Datum: robot's axis at floor level, front at -y; places are (x, z) in mm.
- Customer panel in a bank robot's belly. It fills a shell opening 278 wide, z = 775 to 1,059, and continues the body's curve (y = -199 at z = 820, -180 at 1,040).
- Behind it a steel cage has its face at y = -115, with M4 nuts at (±78, 766 and 1,068).
- Units that come through from the cage: card mouth 59 x 21 at (-68, 858); finger pad 24 x 30 at (97, 885); code lens 19 at (97, 853); camera 11 at (0, 815). Tickets 58 wide leave at (0, 862).
- Units it carries: identity reader 100 x 102 x 30 at (-47, 996), no metal near its aerial; PIN pad 74 x 54 x 6 near (72, 960), hidden from bystanders. Each has two M3 threads in its back, side by side, 60 apart in the reader and 50 in the pad, and between them a USB lead with a plug of 16 x 8.
- Indoors; fingers and cards only.
- 300 a year.

Deep pockets, small openings and a curved face in one piece call for a moulding. ABS suits the hand loads and leaves the reader's aerial free. The wall is 2.5 mm, and the tool opens front to back, with 1° on the rim.

The panel is 276 x 282 mm at its back edge, 1 mm inside the opening. Four tabs stand out above and below the rim at the cage's face. The shell hides them, so no screw shows. Openings leave 1 mm round each unit, and the ticket slot is 60 x 4 mm.

The identity reader lies in a pocket with its floor at y = -158, so most of its flat face stands out of the curved panel, where a card can be laid on it. The PIN pocket is 84 mm wide, and its floor slopes 30° down toward the customer. The pad's centre then lies about 40 mm inside the face. The pocket's inner wall reaches y = -190 and screens the keys on that side. On the outer side, at x = 115, the face curves away to y = -163, level with the lowest row of keys, and a wall that ended there would let a bystander on the robot's left read the PIN. So the outer wall stands out of the face to y = -190 over the pocket's whole height, which is 27 mm further at the keys and 36 mm at the top. It thins from about 3 mm at the face to 2 mm at its rounded tip, with 1° on each side for the tool. Screw and cable holes in that sloping floor don't lie along the tool's opening, so they are drilled afterwards.

The model, in build123d:

```python
"""Fascia."""

import math
from bisect import bisect
from collections import namedtuple
from functools import cache
from build123d import *

FORMED_DRAFT = 3
MOULDED_WALL, MOULDED_DRAFT = 2.5, 1.5
INSIDE_R = MOULDED_WALL / 2
CLEAR = {3: 3.4, 4: 4.5, 5: 5.5, 6: 6.6, 10: 10.5}
FRONT, BACK = -1, 1
PLUG_HOLE = 20
Skin = namedtuple("Skin", "rows dome_from dome_fullness draft")
TORSO = Skin([
    (150, 312, 314, 312, 2, 2), (188, 300, 303, 300, 2, 2), (222, 284, 289, 283, 2, 2), (260, 261, 268, 256, 2.05, 2),
    (310, 238, 248, 228, 2.15, 2.05), (410, 212, 225, 197, 2.35, 2.15), (540, 195, 210, 177, 2.5, 2.25), (680, 185, 202, 166, 2.5, 2.3),
    (820, 182, 199, 162, 2.5, 2.3), (930, 181, 194, 159, 2.5, 2.3), (1040, 180, 180, 156, 2.5, 2.35), (1130, 180, 162, 152, 2.55, 2.5),
    (1206, 180, 146, 146, 2.6, 2.6), (1298, 180, 132, 132, 2.6, 2.6)], 1206, 3.2, FORMED_DRAFT)
FASCIA_W = 276
FASCIA_LOW = 776
FASCIA_TOP = 1058
FASCIA_CORNERS = (42, 12)
CAGE_Y = -115
TAB_X, TAB_W, TAB_Z = 78, 18, (766, 1068)
ID_X = -47
ID_Z = 996
ID_READER = (100, 102)
ID_FLOOR = -158
PIN_X, PIN_W, PIN_TOP, PIN_BACK_Z, PIN_SLOPE, PIN_PAD = 72, 84, 1043, 974, 30, (74, 54, 6)
PIN_WALL_T, PIN_WALL_LOW, PIN_WALL_Y = 3.5, 945, (-145, -190)  # the pocket's outer wall before the face: root, low end, and y from root to tip
CARD_X = -68
CARD_Z = 858
CARD_MOUTH = (59, 21)
TICKET_Z = 862
TICKET_SLOT = (60, 4)
SCANNER_X, FINGER_Z, FINGER_PAD, CODE_Z, CODE_D = 97, 885, (24, 30), 853, 19
EYE_Z, EYE_D = 815, 11
MODULE_GAP = 1  # round a unit where it comes through the fascia or the shell
UPPER_ARM = Skin([(-182, 35, 19, 24, 3, 2.3), (-150, 39, 19, 28, 3, 2.3), (-95, 44, 19, 35, 3, 2.3), (-40, 44, 19, 38, 3, 2.3),
                  (0, 42, 19, 38, 3, 2.3), (39, 40, 19, 38, 3, 2.3)], 0, 2.4, 2)
HAND = Skin([(165, 34, 19, 24, 3, 2.3), (200, 38, 19, 26, 3, 2.3), (240, 42, 19, 28, 3, 2.3), (285, 42, 19, 28, 3, 2.3)], 240, 2.4, 2)


def spot(at, out=(0, 0, 1), across=None):
    """A place on a face, with z pointing out of it."""
    return Location(Plane(at, x_dir=across, z_dir=out))


def flat(points, z=0, up=1):
    """Places on a level face."""
    return [spot((x, y, z), (0, 0, up), (1, 0, 0)) for x, y in points]


def upright(points, y, out=FRONT):
    """Places at (x, z) on a face that looks to the front or the back."""
    return [spot((x, y, z), (0, out, 0), (1, 0, 0)) for x, z in points]


def pair(pitch, centre=(0, 0)):
    return [(centre[0] + i * pitch / 2, centre[1]) for i in (1, -1)]


def within(frames, places):
    """Every place in every frame."""
    return [frame * place for frame in frames for place in places]


def holes(d, depth, places):
    """Round holes that go in from the places."""
    with Locations(*places):
        Cylinder(d / 2, depth, align=(Align.CENTER, Align.CENTER, Align.MAX), mode=Mode.SUBTRACT)


def pad(width, depth, low, high, at=((0, 0),), corner=0, plane=Plane.XY, mode=Mode.ADD):
    """A rectangle at each point of the plane, extruded from low to high."""
    with BuildSketch(plane.offset(low)) as outline:
        with Locations(*at):
            RectangleRounded(width, depth, corner) if corner else Rectangle(width, depth)
    extrude(outline.sketch, high - low, dir=plane.z_dir, mode=mode)


def blend(rows, x):
    """The row at x, on smooth curves through the rows that never overshoot them."""
    k = min(max(bisect([row[0] for row in rows], x) - 1, 0), len(rows) - 2)
    rates = [[(b - a) / (rows[i + 1][0] - rows[i][0]) for a, b in zip(rows[i], rows[i + 1])] for i in (max(k - 1, 0), k, min(k + 1, len(rows) - 2))]
    first, last = ([2 * p * q / (p + q) if p * q > 0 else 0 for p, q in zip(*rates[i:i + 2])] for i in (0, 1))
    h = rows[k + 1][0] - rows[k][0]
    t = (x - rows[k][0]) / h
    return [(1 + 2 * t) * (1 - t) ** 2 * a + t * (1 - t) ** 2 * h * p + t * t * (3 - 2 * t) * b + t * t * (t - 1) * h * q
            for a, b, p, q in zip(rows[k], rows[k + 1], first, last)]


def oval(angle, fullness):
    """A point of the unit superellipse; fullness 2 is a circle."""
    c, s = math.cos(angle), math.sin(angle)
    r = (abs(c) ** fullness + abs(s) ** fullness) ** (-1 / fullness)
    return r * c, r * s


def skin_point(skin, side, s, t):
    """A point of the half on that side of the seam y = 0: s runs up along z and over the dome, t from seam to seam (0 to pi)."""
    dome = skin.rows[-1][0] - skin.dome_from
    size, rise = oval(max(s - skin.dome_from, 0) / dome, skin.dome_fullness)
    z = min(s, skin.dome_from) + rise * dome
    _, half, front, back, front_fullness, back_fullness = blend(skin.rows, z)
    u, v = oval(t, front_fullness if side == FRONT else back_fullness)
    depth, lean = size * v * (front if side == FRONT else back), math.tan(math.radians(skin.draft))
    x = size * half * abs(u) - lean * depth * (1 - v) ** 3 if v > 0 else size * half - lean * depth
    return Vector(math.copysign(x, u), side * depth, z - lean * depth * rise)


def skin_normal(skin, side, s, t):
    along = skin_point(skin, side, s + 0.1, t) - skin_point(skin, side, s - 0.1, t)
    across = skin_point(skin, side, s, t + 0.001) - skin_point(skin, side, s, t - 0.001)
    return across.cross(along).normalized() * side


def curve(points, closed=False):
    return Edge.make_spline(points, periodic=closed, parameters=list(range(len(points) + closed)))


@cache
def skin_body(skin_name, side, depth=0):
    """The solid half under a skin, so deep below its surface. It runs past the seam, and the further the deeper it lies."""
    skin = SKINS[skin_name]
    start, dome = skin.rows[0][0] - depth, skin.rows[-1][0] - skin.dome_from
    stations, past = [skin.dome_from + 1.41 * dome], 2 + 4 * depth if skin is TORSO else 1 + depth / 2
    while (s := stations[-1]) - (step := dome / 8 + 0.16 * min(max(skin.dome_from - s, 0), s - start + 70)) > start + step / 2:
        stations.append(s - step)
    sections = []
    for s in [start, *stations[::-1]]:
        over, row = math.atan(past / abs(skin_point(skin, side, s, math.pi / 2).Y)), []
        for t in (-over + (math.pi + 2 * over) * k / 20 for k in range(21)):
            n = skin_normal(skin, side, s, t)
            inward = Vector(n.X, n.Y) / (1 - n.Z ** 2) if s == start else Vector(0, 0, 1) if s == stations[0] else n
            row.append(skin_point(skin, side, s, t) - inward * depth)
        sections.append(Wire([curve(row), Edge.make_line(row[-1], row[0])]))
    return Solid.make_loft(sections)


SKINS = {"torso": TORSO, "upper arm": UPPER_ARM, "hand": HAND}
FACING = Plane.XZ  # sketches in (x, z) that are extruded toward the front
PIN_FLOOR = Pos(PIN_X, CAGE_Y - MOULDED_WALL, PIN_BACK_Z) * Rot(PIN_SLOPE, 0, 0) * Pos(0, -PIN_PAD[1] / 2 - 4, 0)
FASCIA_SCREWS = [(i * TAB_X, z) for z in TAB_Z for i in (1, -1)]
ID_SCREWS = pair(60, (ID_X, ID_Z))


def fascia_outline(grow=0):
    with BuildSketch() as outline:
        with Locations((0, (FASCIA_LOW + FASCIA_TOP) / 2)):
            Rectangle(FASCIA_W + 2 * grow, FASCIA_TOP - FASCIA_LOW + 2 * grow)
        fillet(outline.vertices().group_by(Axis.Y)[0], FASCIA_CORNERS[0] + grow)
        fillet(outline.vertices().group_by(Axis.Y)[-1], FASCIA_CORNERS[1] + grow)
    return outline.face()


def fascia_pockets(grow=0):
    """The rooms of the identity reader and of the PIN pad, which lies deep to screen its keys."""
    back, reach = MOULDED_WALL - CAGE_Y - grow, 90
    low = PIN_BACK_Z - grow * (1 / math.cos(math.radians(PIN_SLOPE)) - math.tan(math.radians(PIN_SLOPE)))
    with BuildPart() as pockets:
        for depth, z0, z1, wider in ((back, low, PIN_TOP + grow, 0),
                                     (back + reach, low - reach * math.tan(math.radians(PIN_SLOPE)), PIN_TOP + grow + 3, 6)):
            with BuildSketch(FACING.offset(depth)):
                with Locations((PIN_X, (z0 + z1) / 2)):
                    RectangleRounded(PIN_W + 2 * grow + wider, z1 - z0, 4 + grow)
        loft(ruled=True)
        with BuildSketch(FACING.offset(-ID_FLOOR - grow)):
            with Locations((ID_X, ID_Z)):
                RectangleRounded(ID_READER[0] + 1 + 2 * grow, ID_READER[1] + 1 + 2 * grow, 4 + grow)
        extrude(amount=50, taper=-MOULDED_DRAFT)
        fillet([edge for pocket in pockets.solids() for edge in pocket.faces().sort_by(Axis.Y)[-1].edges()], INSIDE_R + grow)
    return pockets.part


def pin_wall():
    """Carries the PIN pocket's outer wall out of the curved face, as far as the inner wall reaches. Its root lies inside the solid fascia,
    just outside the pocket."""
    (root, tip), high = PIN_WALL_Y, PIN_TOP + 3
    with BuildPart() as wall:
        with BuildSketch(FACING.offset(-root)):
            with Locations((PIN_X + PIN_W / 2 + 1.5 + PIN_WALL_T / 2, (PIN_WALL_LOW + high) / 2)):
                Rectangle(PIN_WALL_T, high - PIN_WALL_LOW)
        extrude(amount=root - tip, taper=1)
        fillet(wall.faces().sort_by(Axis.Y)[0].edges(), 0.8)  # hands pass the tip
    return wall.part


def fascia_body(depth=0, past=0):
    """The fascia as a solid, or the room so deep under its faces, which runs past its back."""
    with BuildPart() as solid:
        extrude(FACING.offset(-CAGE_Y - past) * fascia_outline(-depth), 100, dir=FACING.z_dir, taper=1)
        add(skin_body("torso", FRONT, depth), mode=Mode.INTERSECT)
        add(fascia_pockets(depth), mode=Mode.SUBTRACT)
    return solid.part


def fascia_room():
    """The hollow of the fascia, rounded where its face meets the rim and the pockets."""
    with BuildPart() as room:
        add(fascia_body(MOULDED_WALL, 1))
        fillet(room.faces().filter_by(GeomType.BSPLINE).sort_by(SortBy.AREA)[-1].edges(), INSIDE_R)
    return room.part


def pin_pad_holes():
    return [(CLEAR[3], 4, within([PIN_FLOOR], flat(pair(50), 0.5))), (PLUG_HOLE, 4, within([PIN_FLOOR], flat([(0, 0)], 0.5)))]


@cache
def fascia_moulding():
    with BuildPart() as fascia:
        add(fascia_body())
        add(pin_wall())
        for z, way in zip(TAB_Z, (1, -1)):
            pad(TAB_W, 20, -CAGE_Y, -CAGE_Y + MOULDED_WALL, pair(2 * TAB_X, (0, z + 2 * way)), 1, FACING)
            fillet(fascia.edges(Select.NEW).filter_by(Axis.X).group_by(Axis.Y)[0], INSIDE_R)
        add(fascia_room(), mode=Mode.SUBTRACT)
        with BuildSketch(FACING.offset(150)):
            with Locations((CARD_X, CARD_Z)):
                SlotOverall(CARD_MOUTH[0] + 2 * MODULE_GAP, CARD_MOUTH[1] + 2 * MODULE_GAP)
            with Locations((0, TICKET_Z)):
                SlotOverall(*TICKET_SLOT)
            with Locations((SCANNER_X, FINGER_Z)):
                RectangleRounded(FINGER_PAD[0] + 2 * MODULE_GAP, FINGER_PAD[1] + 2 * MODULE_GAP, 6 + MODULE_GAP)
            with Locations((SCANNER_X, CODE_Z)):
                Circle(CODE_D / 2 + MODULE_GAP)
            with Locations((0, EYE_Z)):
                Circle(EYE_D / 2 + MODULE_GAP)
            with Locations(*ID_SCREWS):
                Circle(CLEAR[3] / 2)
            with Locations((ID_X, ID_Z)):
                Circle(PLUG_HOLE / 2)
        extrude(amount=60, mode=Mode.SUBTRACT)
        holes(CLEAR[4], MOULDED_WALL, upright(FASCIA_SCREWS, CAGE_Y, BACK))
    return fascia.part


with BuildPart() as fascia:
    add(fascia_moulding())
    for row in pin_pad_holes():
        holes(*row)

result = fascia.part
```
